Inside a tall basin mixer, hot water has to rise from a hose joint below the bench to the valve seat near the top. This part is that rigid link.

- Upper end: a stainless socket of 8.1 mm bore, 17 mm deep, opening in the seat's lower face. Take this face as datum.
- Lower end: a stainless coupling whose 8.1 mm socket is 6 mm deep and ends 303 mm below the datum.
- The coupling hangs free, so nothing restrains the part's growth with heat.
- A parallel cold-water tube lies 12 mm away, centre to centre.
- Permanent, watertight joints at both ends.
- Water up to 70 °C, 5 L/min, 35 bar test pressure.
- 20,000 a year.

From socket floor to socket floor the distance is 17 + 303 = 320 mm, so that is the length. Drawn 304 tube, 8 × 1 mm, fits both sockets with 0.1 mm of play for brazing and needs only sawing, facing and a 0.3 mm chamfer on the outer edges.

The 6 mm bore carries 5 L/min at 2.9 m/s (83,300 mm³/s over 28.3 mm²). At 35 bar the wall is stressed to 10.5 MPa (3.5 × 3 / 1), so strength does not govern it.

Heating by 50 °C lengthens the tube by about 0.3 mm. The lower end is free, so a plain straight tube will do, with no bend to take up the growth.

The part in CadQuery (millimetres):

```python
"""Hot tail. z = 0 is its upper end, 17 mm above the datum (the seat's lower face); it runs down to z = -320."""

import cadquery as cq

EDGE = 0.3  # broken edges
TAIL_D = 8
TAIL_WALL = 1
HOT_L = 320
TAIL_BORE = TAIL_D - 2 * TAIL_WALL

length = HOT_L

tail = (
    cq.Workplane("XY")
    .circle(TAIL_D / 2)
    .extrude(-length)
    .faces("<Z or >Z")
    .edges()
    .chamfer(EDGE)
    .cut(cq.Workplane("XY").circle(TAIL_BORE / 2).extrude(-length))
)

result = tail
```
